Robot hand, bending ±125° about y (left), with the tool drive on x (forward). Origin at their crossing, z up, millimetres.

Right: reducer case, 138 across and out to y −96, seated at y −68, 111.96 pilot, twelve M6 on 125 from 15°. Cover with a 141.9 pilot at y −97, eight M4 on 154 from 22.5°.

Left: 78 × 10 bearing at y 49–59, 78 × 7 seal inside. Shaft cartridge at x 87: 33.96 pilot, 54 flange seated at y 50, four M4 on 43. Idler stud, 10 across, at (43.5,−16.4), seated at y 59, M6 screw. Three gears, 49.5 across, up to y 75; flat cover at y 81, seven M4 at (−52,0), (−14,±53), (60,±54) and (111,±33). A 5 mm gauge pin for the bend's zero enters the top of this cheek at x 0, y 66.

Front: tool reducer at x 127, 91.96 pilot 14 long, six M6 on 117 from 30°. Two mitre gears, 32 across, drive it from the cartridge's shaft; their axes cross at x 87, and their backs lie 26 from there. M6 grease nipple for them and the tool reducer, on the right side at x 104, y −78, z 0.

It straddles a 106 housing, y −43 to 37, and clears a 95 forearm. Load: 50 kg at 325 from y; 860 N m braking. IP67; 1,500 yearly.

The hand straddles the wrist housing, so its load is shared between the reducer on the right and a bearing on the left. One sand casting in A356 joins both cheeks to the nose and keeps the bores in one piece.

The inside is cleared to 114 mm across, about 4 mm round the housing. A 97.6 mm channel at each end of the bend leaves 1.3 mm a side over the forearm.

The right cheek is a round cup, deep enough for the reducer case and its screws. The left cheek is a shallow gear case: three overlapping round wells go down to y 59, and a flat rim at y 81 takes the cover.

Under the cartridge the metal would be thin, so a cast boss grows inward to y 39 and leaves a floor 11 mm thick. A similar boss closes the idler's tapped hole. The 134 mm nose gives the tool reducer a full face to bolt to.

The model, in FreeCAD:

```python
"""Tilting body."""

import math
import FreeCAD as App
import Part
from FreeCAD import Vector


def turned(axis, degrees):
    return App.Placement(Vector(0, 0, 0), App.Rotation(axis, degrees))


def at(x, y, z):
    return App.Placement(Vector(x, y, z), App.Rotation())


def lift(z):
    return at(0, 0, z)


B_RANGE = (-125, 125)
DOWN, RIGHT, LEFT = (turned(Vector(1, 0, 0), angle) for angle in (180, 90, -90))
AHEAD = turned(Vector(1, 1, 1), 120)  # x along y, z along x
PITCH = {4: 0.7, 6: 1}
TAP_DRILL = {4: 3.3, 6: 5}
DRILL_POINT = 140
JIG_POINT = 118
LEAD_IN = 0.6
RING_GRIP = 0.01
DRAFT = 1.5


def tan(degrees):
    return math.tan(math.radians(degrees))


def polar(radius, degrees):
    return radius * math.cos(math.radians(degrees)), radius * math.sin(math.radians(degrees))


def circle_of(count, diameter, first=0):
    return tuple(polar(diameter / 2, first + k * 360 / count) for k in range(count))


CENTRE = ((0, 0),)


def both_halves(half):
    """An outline that is symmetric about x, from its upper half."""
    return tuple(half) + tuple((p[0], -p[1], *p[2:]) for p in reversed(half) if p[1])


IDLER_BEARING = (10, 26, 8)
SUPPORT_BEARING = (60, 78, 10)
SUPPORT_SEAT = SUPPORT_BEARING[1] - 2 * RING_GRIP
SHIM = (12, 18, 1)
NEAR_SIDE = 43
FAR_SIDE = 37
CARTRIDGE_D = 34
B_MOUNT = 25
B_PILOT_D = 112
CHEEK, CUP_D, CUP_BORE, CUP_FACE, GEAR_FLOOR, GEAR_FACE = 49, 166, 142, 97, 59, 81
TRUNNION_SEAL, SEAL_BOSS = (65, SUPPORT_BEARING[1], 7), (92, FAR_SIDE + 2)  # it closes the gear cheek behind the support bearing; its boss, and how far in that reaches
TRUNNION_SEAL_AT = CHEEK - 0.5 - TRUNNION_SEAL[2]
CROSS_AT = 87
T_FACE = 160
T_MOUNT = 33
T_THICK = 47
NOSE_D = 134
NOSE_BACK = 56
NOSE_FACE = T_FACE - T_MOUNT
T_PILOT_D = 92
TRANSFER_MODULE, TRANSFER_TEETH = 1.5, 31
TRANSFER_TIP = TRANSFER_MODULE * (TRANSFER_TEETH + 2)
IDLER_AT = (CROSS_AT / 2, math.sqrt((TRANSFER_MODULE * TRANSFER_TEETH) ** 2 - (CROSS_AT / 2) ** 2))
IDLER_LIP = 1.5
IDLER_BEARING_AT = GEAR_FLOOR + SHIM[2] + IDLER_LIP
IDLER_BEARING_TOP = IDLER_BEARING_AT + IDLER_BEARING[2]
IDLER_STUD_START = GEAR_FLOOR - 2
IDLER_WASHER = (6.4, 14, 2.5)
CARTRIDGE_SEAT, CARTRIDGE_FLANGE_D = 50, 54
CROSS_AXIS = at(CROSS_AT, 0, 0) * LEFT
GEAR_CHEEK = ((-62, 0, 58), (-58, 64, 56), (56, 66, 60), (124, 44, 20))  # one half
NEAR_CHEEK = ((-20, 76, 0), (34, 76, 40), (126, 48, 18))
GASKET_SQUEEZE = 0.8
GEAR_GASKET = 1
GEAR_COVER_THICK = 5
GEAR_COVER_SPOTS = ((-52, 0), (-14, 53), (-14, -53), (60, 54), (60, -54), (111, 33), (111, -33))


def placed(shape, place):
    return shape.transformed(place.toMatrix())


def outline(points, less=0):
    """A polygon; a third number rounds that corner. A convex one can be drawn less smaller all round."""
    corners = []
    for k, (x, y, *radius) in enumerate(points):
        corner, r = Vector(x, y, 0), radius[0] if radius else 0
        a = (Vector(*points[k - 1][:2], 0) - corner).normalize()
        b = (Vector(*points[(k + 1) % len(points)][:2], 0) - corner).normalize()
        half, inward = a.getAngle(b) / 2, (a + b).normalize()
        if less:
            corner = corner + inward * (less / math.sin(half))
            r = r - less if r else 0
        reach = r / math.tan(half)
        corners.append((corner + a * reach, corner + inward * (r / math.sin(half) - r), corner + b * reach, r))
    edges = []
    for k, (start, middle, end, r) in enumerate(corners):
        edges.append(Part.LineSegment(corners[k - 1][2], start).toShape())
        if r:
            edges.append(Part.Arc(start, middle, end).toShape())
    return Part.Wire(edges)


def revolved(points, place):
    """Revolves (radius, z[, corner radius]) about the z axis of place."""
    solid = Part.Face(outline(points)).revolve(Vector(0, 0, 0), Vector(0, 1, 0), 360)
    return placed(solid, place * RIGHT)


def cone_boss(d, place, high):
    less = high * tan(DRAFT + 0.5)
    return revolved(((0, 0), (d / 2 + less, 0), (d / 2, high, 2), (0, high)), place)


def cheek(half, place, sections):
    """One cheek of the tilting body, through sections of (height, how much smaller all round)."""
    return Part.makeLoft([placed(outline(both_halves(half), less), place * lift(y)) for y, less in sections], True, True)


def point_of(d, angle=DRILL_POINT):
    return d / 2 / tan(angle / 2)


def bore(place, d, depth, fit=True):
    """A bore from a face. A fit has a lead-in."""
    r = d / 2
    mouth = ((r + LEAD_IN, 0), (r, -LEAD_IN)) if fit else ((r, 0),)
    return revolved(((0, 0), *mouth, (r, -depth), (0, -depth)), place)


def drilled_hole(place, d, depth, point=DRILL_POINT):
    """A drilled hole, from place down."""
    return revolved(((0, 0), (d / 2, 0), (d / 2, -depth), (0, -depth - point_of(d, point))), place)


def tapped(place, spots, size, length, grip, through=0):
    """Tapped holes of one joint. place is on the tapped piece's face, z toward the heads; grip runs from there to the heads."""
    r, core = size / 2, TAP_DRILL[size] / 2
    thread = math.ceil(length - grip + 2 * PITCH[size])
    drilled = through or math.ceil(thread + 2 * PITCH[size])
    points = ((0, 0), (r, 0), (r, -thread), (core, -thread), (core, -drilled), (0, -drilled - point_of(2 * core)))
    return [revolved(points, place * at(x, y, 0)) for x, y in spots]


def tilt_skin():
    cup, nose, raw = CUP_D / 2, NOSE_D / 2, 3
    skin = revolved(((0, NOSE_BACK), (46, NOSE_BACK), (nose, 100, 20), (nose, NOSE_FACE), (0, NOSE_FACE)), AHEAD)
    skin = skin.cut(placed(Part.makeCylinder(NOSE_BACK + 1, 2 * CHEEK, Vector(0, 0, -CHEEK)), LEFT))
    for angle in B_RANGE:  # room for the forearm at each end of B
        skin = skin.cut(placed(Part.makeCylinder(CHEEK - 0.2, 200), turned(Vector(0, 1, 0), 180 + angle) * AHEAD))
    high = CHEEK - SEAL_BOSS[1]
    for part in (
        revolved(((0, CHEEK), (cup + 1.2, CHEEK), (cup, CUP_FACE + raw), (0, CUP_FACE + raw)), RIGHT),
        cheek(NEAR_CHEEK, RIGHT, ((CHEEK, 0), (70, 1), (78, 9))),
        cheek(GEAR_CHEEK, LEFT, ((CHEEK, -1), (GEAR_FACE + raw, 0))),
        cone_boss(SEAL_BOSS[0], LEFT * lift(CHEEK) * DOWN, high),
        cone_boss(IDLER_WASHER[1], LEFT * at(*IDLER_AT, CHEEK) * DOWN, high),  # it closes the idler's tapped hole
        cone_boss(CARTRIDGE_FLANGE_D + 13, CROSS_AXIS * lift(CHEEK) * DOWN, high),  # it backs the floor of the cartridge's well
    ):
        skin = skin.fuse(part).removeSplitter()
    return skin


def tilt_room():
    return revolved(((0, CROSS_AT - 10), (13, CROSS_AT - 10), (13, 94), (23, 98), (23, NOSE_FACE + 8), (0, NOSE_FACE + 8)), AHEAD)


CUP_TOP, GEAR_TOP, NOSE_TOP = RIGHT * lift(CUP_FACE), LEFT * lift(GEAR_FACE), AHEAD * lift(NOSE_FACE)
B_SEAT = RIGHT * lift(NEAR_SIDE + B_MOUNT)
TILT_CUTS = [
    placed(Part.makeCylinder(CUP_D / 2 + 5, 4), CUP_TOP),
    bore(CUP_TOP, CUP_BORE, CUP_FACE - NEAR_SIDE - B_MOUNT),
    bore(B_SEAT, B_PILOT_D, NEAR_SIDE + B_MOUNT - CHEEK),
    *tapped(B_SEAT, circle_of(12, 125, 15), 6, 25, 13),
    *tapped(CUP_TOP, circle_of(8, 154, 360 / 16), 4, 12, 4),
    placed(Part.makeBox(206, 144, 4, Vector(33 - 103, -72, 0)), GEAR_TOP),
    bore(GEAR_TOP, SUPPORT_BEARING[1] + 3, GEAR_FACE - GEAR_FLOOR, False),
    bore(GEAR_TOP * at(*IDLER_AT, 0), TRANSFER_TIP + 3.5, GEAR_FACE - GEAR_FLOOR, False),
    bore(GEAR_TOP * at(CROSS_AT, 0, 0), CARTRIDGE_FLANGE_D + 1, GEAR_FACE - CARTRIDGE_SEAT, False),
    bore(LEFT * lift(GEAR_FLOOR), SUPPORT_SEAT, GEAR_FLOOR - TRUNNION_SEAL_AT),
    bore(LEFT * lift(TRUNNION_SEAL_AT), TRUNNION_SEAL[0] + 4, 3.5, False),
    bore(CROSS_AXIS * lift(CARTRIDGE_SEAT), CARTRIDGE_D, CARTRIDGE_SEAT + 18),
    *tapped(CROSS_AXIS * lift(CARTRIDGE_SEAT), circle_of(4, 43, 45), 4, 12, 4.5),
    bore(LEFT * at(*IDLER_AT, GEAR_FLOOR), 10, 2.5),
    *tapped(LEFT * at(*IDLER_AT, IDLER_STUD_START), CENTRE, 6, 25, IDLER_BEARING_TOP + IDLER_WASHER[2] - IDLER_STUD_START),
    *tapped(GEAR_TOP, GEAR_COVER_SPOTS, 4, 12, GEAR_COVER_THICK + GEAR_GASKET * GASKET_SQUEEZE),
    bore(NOSE_TOP, T_PILOT_D, T_THICK - T_MOUNT + 0.5),
    bore(NOSE_TOP * lift(T_MOUNT - T_THICK - 0.5), 35, 22, False),
    *tapped(NOSE_TOP, circle_of(6, 117, 30), 6, 35, 24),
]
TILT_JIG_CUTS = [
    *tapped(at(104, -78, 0) * RIGHT, CENTRE, 6, 5, 0, through=57),
    drilled_hole(at(0, 66, 66), 5, 8, JIG_POINT),  # at the joint's zero a gauge pin goes in here
]

piece = tilt_skin().cut(tilt_room())
for cut in TILT_CUTS + TILT_JIG_CUTS:
    piece = piece.cut(cut)

result = piece.removeSplitter()
Part.show(result)
```
